The last gear of a steering servo drives the horn with 2.94 N m at stall, while the horn pulls sideways with 147 N. Heights are from the servo's base. A 10-tooth pinion, module 0.5, shift +0.5, runs 11 mm away at heights 15.1 to 19.6, and turns 3.4 times per turn of this gear. Above it on the same axis is a 15.1 mm wheel, 19.6 to 21.8. A bearing 6 x 13 x 3.5 mm sits on a fixed post from 13.55; another, held in the cover, starts at 22.0. An O-ring seals on the 6 mm shaft at 25.95. The horn needs a 25-tooth spline, 5.92 mm across, from 26.8 up, and an M3 screw. A sensor coupling, 4.2 x 3.6 mm, with one end rounder than the other, is driven at 17.3 to 19.0. Fixed lugs at 19.6 to 22, from 6.6 mm radius outward, limit travel to 95° each way. Grease inside, grit outside; 4,000 a year.

Gear, shaft and spline are one piece, so no joint has to carry 2.94 N m. It is turned from 16MnCr5 bar and hobbed with 34 teeth, then case-hardened to 60 HRC, ground and nickel plated.

The lower bearing fits inside the gear, in a skirt with a 1.0 mm wall, so 1.85 mm of its 3.5 mm lies within the height of the teeth. The shoulder under the upper bearing stops 0.1 mm short of it, which keeps clamping loads off the balls.

A 6.6 mm hub clears the neighbouring wheel by 0.14 mm. The stop arm on it reaches 7.6 mm out and is 2.5 mm wide.

The spline ends in a 5 mm groove, hollowed by the M3 thread. Torsion there is 2,940 N mm / 21.36 mm³ = 138 MPa. The broached socket has corners of 1.5 and 0.6 mm, so the coupling enters one way round. Its pilot hole runs 1.5 mm deeper to take the broach's chips.

The part in FreeCAD (millimetres):

```python
"""Output gear."""

import FreeCAD as App
import Part
from FreeCAD import Vector
from math import acos, asin, cos, degrees, pi, radians, sin, sqrt, tan

HEIGHT = 26.2
BOSS_H = 0.6
BOSS_TOP = HEIGHT + BOSS_H
LIGHT_PRESS = 0.01
SLIP = 0.008  # g6: the journal slides into the upper ball bearing
LEAD_IN = 0.3
SMALL_LEAD_IN = 0.1
MESHES = {1: (0.3, 9, 51, 0.5), 2: (0.3, 12, 52, 0.5), 3: (0.4, 11, 37, 0.6), 4: (0.5, 10, 34, 0.5)}
PRESSURE_ANGLE = 20
THINNING = {0.3: 0.015, 0.4: 0.015, 0.5: 0.012}  # of each tooth, by module: 0.25 deg at the output, and under 0.5 with the slip fits
TIP_RELIEF, ROOT_BLEND = 0.2, 0.25  # in modules; the pinions' tips are shortened to keep a land
WHEEL = {n: (m, big, -x) for n, (m, small, big, x) in MESHES.items()}  # 4 is the output gear
WHEEL_Z = {1: 12.3, 2: 13.55, 3: 19.6, 4: 15.2}
FACE = {1: 1.0, 2: 1.3, 3: 2.2, 4: 4.2}
SPLINE_D, SPLINE_TOP, SPLINE_FROM = 5.92, 31.0, BOSS_TOP
SPLINE_TEETH, SPLINE_ROOT_D = 25, 5.15
RUN_OUT_D, RUN_OUT_W = 5.0, 0.4  # the serrations end in a groove, above the seal
JOURNAL_TOP = SPLINE_FROM - RUN_OUT_W
TIP_D, TIP_H = 5.2, 0.8
M3, M3_PITCH, M3_SINK_D = 3.0, 0.5, 3.7
M3_TAP_DEPTH, M3_DRILL_DEPTH, DRILL_POINT = 5.5, 6.5, 140
PUNCH_AT, PUNCH_D = 2.2, 0.5
SHOULDER_D, SKIRT_D = 6.6, 15.0
ARM_R, ARM_W, ARM_TOP = 7.6, 2.5, 21.75  # the stop arm lands flat on a lug, with 220 MPa at stall
BEARING_BORE, BEARING_D, BEARING_W = 6.0, 13.0, 3.5
UPPER_BEARING_Z, LOWER_BEARING_Z = 22.0, 13.55
JOURNAL_D, SEAT_D = BEARING_BORE - SLIP, BEARING_D - LIGHT_PRESS
RELIEF_D, RING_RELIEF, END_PLAY = 11.6, 0.15, 0.1
SHOULDER_Z = UPPER_BEARING_Z - END_PLAY  # so the case screws never load the balls
POCKET_R = 2.1
KEY_L, KEY_W, KEY_NOSE_R, KEY_HEEL_R, KEY_DEPTH = 4.4, 3.6, 1.5, 0.6, 1.8  # the gear's socket takes the coupling one way round
KEY_PILOT_D, CHIP_ROOM = 3.5, 1.5  # the pilot runs on: it takes the broach's chips, and later the stub of the coupling's gate
KEY_Z = LOWER_BEARING_Z + BEARING_W + RING_RELIEF
AXIS = (Vector(0, 0, 0), Vector(0, 0, 1))


def polar(r, angle, centre=(0, 0)):
    return Vector(centre[0] + r * cos(radians(angle)), centre[1] + r * sin(radians(angle)), 0)


def tip_d(gear):
    module, teeth, shift = gear
    return module * (teeth + 2 + 2 * shift - (TIP_RELIEF if shift > 0 else 0))


def root_d(gear):
    module, teeth, shift = gear
    return module * (teeth - 2.5 + 2 * shift)


def level(z, sketch):
    return sketch.translated(Vector(0, 0, z))


def half_section(*corners):
    """Half of a round piece's section, as (diameter, height) corners."""
    points = [Vector(d / 2, 0, z) for d, z in corners]
    return Part.Face(Part.makePolygon(points + points[:1]))


def tooth_outline(gear):
    """Involute teeth with rounded roots, the first on +X."""
    module, teeth, shift = gear
    angle = radians(PRESSURE_ANGLE)
    base, root, top = module * teeth / 2 * cos(angle), root_d(gear) / 2, tip_d(gear) / 2
    involute = lambda a: tan(a) - a
    at_pitch = (module * (pi / 2 + 2 * shift * tan(angle)) - THINNING[module]) / (module * teeth)
    half = lambda r: degrees(at_pitch + involute(angle) - involute(acos(min(base / r, 1))))
    blend = ROOT_BLEND * module
    foot = root + blend
    flank = [(root + blend * (1 - cos(t)), half(foot) + degrees(blend * (1 - sin(t)) / root)) for t in (0, pi / 4)]
    flank += [(r, half(r)) for r in (foot + (top - foot) * (k / 4) ** 1.3 for k in range(5))]
    sides = []
    for side in (-1, 1):
        curve = Part.BSplineCurve()
        curve.interpolate([polar(r, side * a) for r, a in flank])
        sides.append(curve.toShape())
    tip_arc = Part.Arc(polar(top, -half(top)), polar(top, 0), polar(top, half(top))).toShape()
    root_arc = Part.Arc(polar(root, flank[0][1]), polar(root, 180 / teeth), polar(root, 360 / teeth - flank[0][1])).toShape()
    tooth = [sides[0], tip_arc, sides[1], root_arc]
    return Part.Face(Part.Wire([edge.rotated(*AXIS, k * 360 / teeth) for k in range(teeth) for edge in tooth]))


def spline_corners():
    """Straight-sided serrations, a tooth on +X."""
    pitch = 360 / SPLINE_TEETH
    tooth = [(SPLINE_ROOT_D, -0.45), (SPLINE_D, -0.1), (SPLINE_D, 0.1), (SPLINE_ROOT_D, 0.45)]
    return [polar(d / 2, (k + share) * pitch) for k in range(SPLINE_TEETH) for d, share in tooth]


def arm_outline():
    """The stop arm along +X, flared into the output gear's hub."""
    y = ARM_W / 2
    reach = SHOULDER_D / 2 + POCKET_R
    lean = degrees(asin((y + POCKET_R) / reach))
    centre = polar(reach, lean)
    corner = Vector(sqrt(ARM_R ** 2 - y ** 2), y, 0)
    flare = Vector(centre.x, y, 0)
    touch = polar(SHOULDER_D / 2, lean)
    end = Part.Arc(Vector(corner.x, -y, 0), Vector(ARM_R, 0, 0), corner).toShape()
    side = [Part.LineSegment(corner, flare).toShape(),
            Part.Arc(flare, polar(POCKET_R, (lean + 180 + 270) / 2, centre), touch).toShape()]
    inside = Part.LineSegment(touch, Vector(touch.x, -touch.y, 0)).toShape()
    other_side = [edge.mirror(Vector(0, 0, 0), Vector(0, 1, 0)) for edge in reversed(side)]
    return Part.Face(Part.Wire([end] + side + [inside] + other_side))


def key_outline():
    """The output gear's socket."""
    nose_x, nose_y = KEY_L / 2 - KEY_NOSE_R, KEY_W / 2 - KEY_NOSE_R
    heel_x, heel_y = KEY_L / 2 - KEY_HEEL_R, KEY_W / 2 - KEY_HEEL_R
    corners = [(KEY_NOSE_R, 0, (nose_x, nose_y)), (KEY_HEEL_R, 90, (-heel_x, heel_y)),
               (KEY_HEEL_R, 180, (-heel_x, -heel_y)), (KEY_NOSE_R, 270, (nose_x, -nose_y))]
    edges = []
    for k, (r, start, centre) in enumerate(corners):
        next_r, next_start, next_centre = corners[(k + 1) % 4]
        last = polar(r, start + 90, centre)
        edges.append(Part.Arc(polar(r, start, centre), polar(r, start + 45, centre), last).toShape())
        edges.append(Part.LineSegment(last, polar(next_r, next_start, next_centre)).toShape())
    return Part.Face(Part.Wire(edges))


z0, z1, seat_top = WHEEL_Z[4], WHEEL_Z[4] + FACE[4], LOWER_BEARING_Z + BEARING_W
sink, core = (M3_SINK_D - M3) / 2, M3 - M3_PITCH

# Spline, with its tip chamfered
corners = spline_corners()
spline = level(SPLINE_FROM, Part.Face(Part.makePolygon(corners + corners[:1]))).extrude(Vector(0, 0, SPLINE_TOP - SPLINE_FROM))
chamfer = half_section((TIP_D, SPLINE_TOP), (2 * SPLINE_D - TIP_D, SPLINE_TOP), (2 * SPLINE_D - TIP_D, SPLINE_TOP - 2 * TIP_H)).revolve(*AXIS, 360)
spline = spline.cut(chamfer.rotated(*AXIS, 180 / SPLINE_TEETH))  # the cone's seam lies between two teeth

# Journal for the upper bearing and the O-ring, shoulder, stop arm, wheel and skirt
journal = half_section((0, z1), (SHOULDER_D, z1), (SHOULDER_D, SHOULDER_Z), (JOURNAL_D, SHOULDER_Z), (JOURNAL_D, JOURNAL_TOP - SMALL_LEAD_IN),
                       (JOURNAL_D - 2 * SMALL_LEAD_IN, JOURNAL_TOP), (RUN_OUT_D, JOURNAL_TOP), (RUN_OUT_D, SPLINE_FROM), (0, SPLINE_FROM)).revolve(*AXIS, 360)
arm = level(z1, arm_outline()).extrude(Vector(0, 0, ARM_TOP - z1))
wheel = level(z0, tooth_outline(WHEEL[4])).extrude(Vector(0, 0, FACE[4]))
skirt = Part.makeCylinder(SKIRT_D / 2, z0 - LOWER_BEARING_Z, Vector(0, 0, LOWER_BEARING_Z))
gear = journal.fuse(arm).fuse(wheel).fuse(skirt).fuse(spline).removeSplitter()

# Thread of the horn screw, and the punch mark of neutral
drill_end = SPLINE_TOP - M3_DRILL_DEPTH
thread = half_section((0, SPLINE_TOP), (M3_SINK_D, SPLINE_TOP), (M3, SPLINE_TOP - sink), (M3, SPLINE_TOP - M3_TAP_DEPTH),
                      (core, SPLINE_TOP - M3_TAP_DEPTH), (core, drill_end),
                      (0, drill_end - core / 2 / tan(radians(DRILL_POINT / 2)))).revolve(*AXIS, 360)
punch = Part.makeCone(0, PUNCH_D / 2, PUNCH_D / 2, Vector(PUNCH_AT, 0, SPLINE_TOP - PUNCH_D / 2))
gear = gear.cut(thread).cut(punch)

# Seat of the lower bearing, and the socket of the coupling with room for the broach's chips
seat = half_section((0, LOWER_BEARING_Z), (SEAT_D + 2 * LEAD_IN, LOWER_BEARING_Z), (SEAT_D, LOWER_BEARING_Z + LEAD_IN), (SEAT_D, seat_top),
                    (RELIEF_D, seat_top), (RELIEF_D, KEY_Z), (0, KEY_Z)).revolve(*AXIS, 360)
socket = level(KEY_Z, key_outline()).extrude(Vector(0, 0, KEY_DEPTH))
pilot = Part.makeCylinder(KEY_PILOT_D / 2, KEY_DEPTH + CHIP_ROOM, Vector(0, 0, KEY_Z))
gear = gear.cut(seat).cut(socket).cut(pilot)

result = gear
Part.show(result)
```
